- Winds the line of a small hoist under a drone.
- Holds 32 m of braided line, 0.7 mm thick, laid evenly. The line's inner end must pull free if the line is run right out.
- Shaft: steel, ground to 5.98 mm; it must drive the drum without slip.
- Datum: mid-length. Two ball bearings have their inner faces at ±24; their inner rings are 8.2 mm across and turn with the drum, while the housings at the same faces stand still.
- Rods, a screw and the line's guide run alongside; nothing may reach beyond 18.5 mm from the axis.
- Rated load 59 N, limited to 100 N in a snag. The gearmotor gives 0.85 N m at the shaft.
- 2,000 a year; no sharp edges on the line.

Torque settles the diameter. Line 0.7 mm thick and 32 m long fills about 0.7² x 32,000 = 15.7 cm³. Between flanges 43 mm apart, a 16 mm core takes that at 27 mm outside, and 59 N then needs 0.80 N m. A 20 mm core would fill to 29.5 mm and need 0.87, more than the motor gives.

The drum is a plain round part, so it is turned from aluminium bar, with the spool plunged out and the bore reamed to 6.03. The flanges are 36 mm across and 2 thick, and stand 4.5 mm above the full winding. They end 0.5 mm short of the housings. Only an 8 mm collar at each end goes on to touch the bearing's inner ring.

A 2.5 mm cross hole, 14 mm from the middle, takes a spring pin through core and shaft. At 100 N each side of the pin carries about 225 N. The line's end is tucked through the hollow pin, so it holds under the turns and slips out once they are gone.

The line can rub on four edges of the drum: the inner rim of each flange and both mouths of the cross hole. Plainly turned and drilled they would be sharp, so all four are rounded by 0.5 mm. The pin is 14 mm long and ends 1 mm below the core's surface, so the rounds take nothing from its seat. The line also bends over the rims of the pin's own bore, which must be smoothed before the pin is driven in.

The model, in FreeCAD:

```python
"""Drum."""

import FreeCAD as App
import Part
from FreeCAD import Vector

SHAFT_D = 6
TIE_L = 48
DRUM_HALF = 23.5
DRUM_CORE = 16
DRUM_FLANGE = 36
DRUM_PIN_D = 2.5
DRUM_PIN_Z = 14
LINE_ROUND = 0.5  # on every edge where the line can rub
Y = Vector(0, 1, 0)


def cylinder(r, z0, z1):
    """A cylinder about z, from z0 up to z1."""
    return Part.makeCylinder(r, z1 - z0, Vector(0, 0, z0))


# It starts and ends 1 mm clear of the core, so that both mouths can be rounded
DRUM_PIN_HOLE = Part.makeCylinder(DRUM_PIN_D / 2, DRUM_CORE + 2, Vector(0, DRUM_CORE / 2 + 1, DRUM_PIN_Z), -Y)

bore, core, rim, inner = SHAFT_D / 2 + 0.015, DRUM_CORE / 2, DRUM_FLANGE / 2, DRUM_HALF - 2
drum = cylinder(core, -inner, inner).multiFuse([
    cylinder(rim, inner, DRUM_HALF),
    cylinder(rim, -DRUM_HALF, -inner),
    cylinder(4, DRUM_HALF, TIE_L / 2),
    cylinder(4, -TIE_L / 2, -DRUM_HALF),
]).removeSplitter()
drum = drum.cut(cylinder(bore, -TIE_L / 2 - 1, TIE_L / 2 + 1)).removeSplitter()
drum = drum.cut(DRUM_PIN_HOLE)

# the flanges' inner rims, and both mouths of the cross hole
rims = [
    e for e in drum.Edges
    if isinstance(e.Curve, Part.Circle) and e.Curve.Radius > rim - 0.1 and abs(e.CenterOfMass.z) < inner + 0.1
]
mouths = [
    e for e in drum.Edges
    if abs(e.CenterOfMass.y) > core - 0.5 and abs(e.CenterOfMass.z - DRUM_PIN_Z) < DRUM_PIN_D
]
drum = drum.makeFillet(LINE_ROUND, rims + mouths)

result = drum
Part.show(result)
```
